Twenty-four of these stand side by side in the middle of each heatsink, which makes 720,000 a year. Each takes about 4.5 W from a flat copper lid, 113 mm long, to which its foot is soldered, and gives it to air that flows lengthwise at about 6 m/s. Fins follow each other every 1.44 mm, and the air must not escape upward between them. Counting from the middle of the length, each fin must lock to its neighbours at 0 and ±34 mm, at top and bottom, because some neighbours are only 80 mm long. The stack is handled as one piece before soldering. The duct's roof is 23.6 mm above the lid.

A thin fin leaves more room for air, but must carry heat to its top. With 4.5 W entering a copper root of 113 x 0.2 mm, the drop to the top is about 6 K; aluminium would lose about 10 K and would not take solder unplated. So the fin is 0.2 mm copper, 22.6 mm high, which leaves a 1.24 mm channel.

Flanges at top and bottom bear on the next fin's folds. They set the pitch, roof the channel and give the solder a foot. Each flange carries three dovetails, 2 mm at the neck and 3.6 mm at the head, and each fold has matching sockets with 0.03 mm of play. Rolled flat, the dovetails clasp the neighbour's web from above and below.

A progressive die makes all this from strip, since every flange stands on a straight edge. The two upper corners of the web are rounded 1.5 mm.

The part in CadQuery (millimetres):

```python
"""Long fin."""

from math import asin, cos, tan
import cadquery as cq

LENGTH = 113
FIN_T, FIN_PITCH, FIN_H, FOLD_R = 0.2, 1.44, 22.6, 0.2
FIN_CORNER = 1.5
LOCK_ROWS, LOCK_NECK, LOCK_HEAD = (-34, 0, 34), 2, 3.6
LOCK_STEM, LOCK_SHOULDER, LOCK_REACH, LOCK_PLAY = 0.45, 0.6, 0.9, 0.03
FOLD = FOLD_R + FIN_T
FOLD_SEAT = asin(FOLD_R / FOLD)  # how far round its fold a fin bears the next one's flange and dovetails
FLANGE_LAP = FOLD * (1 - cos(FOLD_SEAT))


def lock_corners(play=0):
    """A fin's dovetail, as (distance from its root, y); with play, the socket that takes it."""
    neck, head = LOCK_NECK / 2 + play, LOCK_HEAD / 2 + play
    side = [(0, neck), (LOCK_STEM, neck), (LOCK_SHOULDER, head), (LOCK_REACH + play, head)]
    return side + [(x, -y) for x, y in reversed(side)]


length = LENGTH
corner = FIN_CORNER
dovetails = True

flange = FIN_PITCH + FLANGE_LAP
standing = (False, True, False)

# lower half: flange, fold and wall
inside = (
    cq.Workplane("XY", origin=(-flange - FIN_T, 0, FIN_T))
    .box(flange, length, FIN_H / 2, centered=standing)
    .edges("|Y and >X and <Z")
    .fillet(FOLD_R)
)
fin = (
    cq.Workplane("XY", origin=(-flange, 0, 0))
    .box(flange, length, FIN_H / 2, centered=standing)
    .edges("|Y and >X and <Z")
    .fillet(FOLD)
    .cut(inside)
)

# the sockets end on a radius of the fold, at its seat
seat = (
    cq.Workplane("XZ")
    .polyline([
        (0, 0),
        (0, FOLD - FOLD * tan(FOLD_SEAT)),
        (-FOLD, FOLD),
        (-flange, FOLD),
        (-flange, 0),
    ])
    .close()
    .extrude(length / 2, both=True)
)
for row in LOCK_ROWS:
    socket = (
        cq.Workplane("XY", origin=(0, row, 0))
        .polyline([(-x, y) for x, y in lock_corners(LOCK_PLAY)])
        .close()
        .extrude(FOLD)
        .intersect(seat)
    )
    fin = fin.cut(socket)
    if dovetails:
        dovetail = (
            cq.Workplane("XY", origin=(-FIN_PITCH, row, 0))
            .polyline([(-x, y) for x, y in lock_corners()])
            .close()
            .extrude(FIN_T)
        )
        fin = fin.union(dovetail)

fin = fin.mirror("XY", (0, 0, FIN_H / 2), union=True)  # the lower locks are like the upper

if corner:
    middle = cq.Workplane("XY", origin=(-2 * FIN_PITCH, 0, 0)).box(
        2 * FIN_PITCH, length - 2 * corner, FIN_H, centered=standing
    )
    side = (
        cq.Workplane("XY", origin=(-2 * FIN_PITCH, 0, 0))
        .box(2 * FIN_PITCH, length, FIN_H - FOLD, centered=standing)
        .edges("|X and >Z")
        .fillet(corner)
        .union(middle)
    )
    fin = fin.intersect(side)

result = fin
```
